A roller chain needs something to slide on where a bracket pushes its lower run upward. Design that rubbing block.

It sits on a flat steel foot, 76 long in the chain's direction, with two M5 threads 28 apart. Take the line through these threads as datum. The chain is 08B, 14.5 over its outer plates, and its middle runs 15.1 to one side of the line. On that side the foot ends 24.5 from the line; on the other, flat steel continues for 16.5. With a new chain, the lower edges of the links run 13.5 above the foot.

As the chain wears, the bracket rises by up to 44. The chain then leaves the block at 12 degrees at each end and presses on it with up to 1.3 kN. Chain speed is low, and oil and damp are present. We use 60 a year and expect to replace them.

The block should wear instead of the chain, run without lubrication and be cheap to replace. HDPE does this, and at 60 a year it is milled from block, with no mould.

It is 13.5 high, so it just touches the links of a new chain. The top is flat over a nominal 48, then falls 3.5 over the last 14 at each end. That slope is 14 degrees, a little steeper than the chain's 12, so the links leave over a rounded corner of 30 radius and not over the block's end.

The width is 32: 24.5 on the chain's side of the screws and 7.5 on the other. The chain's outer plates run 7.85 from the screw line, and an M5 button head takes 4.75 of that, so about 3 stays free. The chain's pins are up to 17 long and leave 1.85. At the connecting link, the side with the spring clip can stand out 3.9 more and reach over the heads, so fit that link with its clip away from the screws. The two holes are 5.5 and go straight through.

CAD program (CadQuery, mm):

```python
"""Chain shoe.

x runs along the chain, y up from the foot, and z across it from the foot's end on the chain's side. The screw line is at z = 24.5.
SHOE_X and the 150.5 in SHOE_SCREWS are places in the whole machine; only their difference, 24.5, counts here.
"""

import cadquery as cq

CLEAR = {3: 3.4, 4: 4.5, 5: 5.5, 6: 6.6, 8: 9, 10: 11}
TENSIONER_W = 76
SHOE_X, SHOE_H, SHOE_T, SHOE_FLAT, SHOE_RAMP = 126, 13.5, 32, 48, 3.5
SHOE_SCREWS = [(150.5, -14), (150.5, 14)]


def both_sides(*corners):
    """The corners of a symmetric outline, from those of its +x half."""
    return [*corners, *[(-x, y) for x, y in reversed(corners)]]


shoe = (
    cq.Workplane("XY")
    .polyline(both_sides((TENSIONER_W / 2, 0), (TENSIONER_W / 2, SHOE_H - SHOE_RAMP), (SHOE_FLAT / 2, SHOE_H)))
    .close()
    .extrude(SHOE_T)
)
shoe = shoe.edges("|Z and (not (<Y or >Y))").fillet(3)
shoe = shoe.edges("|Z and >Y").fillet(30)
shoe = (
    shoe.copyWorkplane(cq.Workplane("XZ"))
    .pushPoints([(y, x - SHOE_X) for x, y in SHOE_SCREWS])
    .hole(CLEAR[5])
)

result = shoe
```
